This plate closes the back of the robot's elbow and carries the wrist's drives. Datum: the shafts' common axis on the housing's machined face; y is the long way.

- Housing: face about 210 x 380, with M10 threads at x ±82, y ±50, and at x ±78, y ±106.5 and ±142.5.
- Shaft bearing: 25 x 37 x 7, flush with the housing face, pushed in from there. A 15 shaft runs on outward.
- Middle motor, on a spacer: 95 spigot, 4 long, four M8 screws on a 130 circle at 45°, reaching 14 in. It weighs 9 kg, 94 out, and gives 22 Nm at the peak.
- Two side motors on slides that lie on your outer face, at y ±124.5, moving ±4 along y. Their 50 pulleys pass through you.

25 a year.

The thickness adds up from what meets on the axis: 7 for the bearing, 3.5 of shoulder and 4.5 for the spacer's spigot make 15. Cut on one centre line, the two seats keep the middle motor in line with the shafts.

I cut a 196 x 364 blank from 6061 plate, with its corners rounded, and then mill the seats. The side openings are 76. A 50 pulley moved 4 off centre still clears by 9.

The eight holes under the slides are plain 11 holes, so the slides' screws pass through into the iron housing and the belts' pull does not hang on aluminium threads. Four more hold the plate by itself while the motors are off. Only the spacer's four M8 are tapped here, right through, which gives the screws 14 of thread.

The plate is painted, but both seats, the threads and the faces under housing, slides, spacer and the plate's own four screw heads are masked: a coat of 0.05 would keep the bearing and the spigot out, and would settle under the screws.

The part in CadQuery (millimetres):

```python
"""Motor plate."""

import cadquery as cq

LEAD_IN = 0.6
N7 = 0.015
CLEAR = {3: 3.4, 4: 4.5, 5: 5.5, 6: 6.6, 8: 9, 10: 11, 12: 13.5, 16: 17.5, 20: 22}


def corners(w, h, x=0, y=0):
    return [(x + i * w / 2, y + j * h / 2) for i, j in ((1, 1), (-1, 1), (-1, -1), (1, -1))]


# Wrist motor
SPIGOT = 95
SCREW_CIRCLE = 130
SCREW = 8
SPIGOT_L = 4

PLATE_T = 15
MOTOR_SPAN = 124.5
PLATE_SCREWS = corners(164, 100)
SIDE_MOTORS = [(0, -MOTOR_SPAN), (0, MOTOR_SPAN)]
SLIDE_SCREWS = [spot for x, y in SIDE_MOTORS for spot in corners(156, 36, x, y)]

BEARING_SEAT = 37 - N7
BEARING_DEPTH = 7
SHAFT_BORE = 32
SPIGOT_FLOOR = PLATE_T - SPIGOT_L - 0.5

plate = (
    cq.Workplane("XY")
    .box(196, 364, PLATE_T, centered=(True, True, False))
    .edges("|Z")
    .fillet(46)
    .faces(">Z")
    .workplane(origin=(0, 0, 0))
    .pushPoints(SIDE_MOTORS)
    .hole(76)
    .faces(">Z")
    .workplane(origin=(0, 0, 0))
    .polarArray(SCREW_CIRCLE / 2, 45, 360, 4)
    .hole(SCREW)
    .faces(">Z")
    .workplane(origin=(0, 0, 0))
    .pushPoints(PLATE_SCREWS + SLIDE_SCREWS)
    .hole(CLEAR[10])
)

# Bearing seat from below, shaft bore and spigot seat from above
centre_bore = (
    cq.Workplane("XZ")
    .polyline([
        (0, 0),
        (BEARING_SEAT / 2 + LEAD_IN, 0),
        (BEARING_SEAT / 2, LEAD_IN),
        (BEARING_SEAT / 2, BEARING_DEPTH),
        (SHAFT_BORE / 2, BEARING_DEPTH),
        (SHAFT_BORE / 2, SPIGOT_FLOOR),
        (SPIGOT / 2, SPIGOT_FLOOR),
        (SPIGOT / 2, PLATE_T - LEAD_IN),
        (SPIGOT / 2 + LEAD_IN, PLATE_T),
        (0, PLATE_T),
    ])
    .close()
    .revolve(360, (0, 0, 0), (0, 1, 0))
)

result = plate.cut(centre_bore)
```
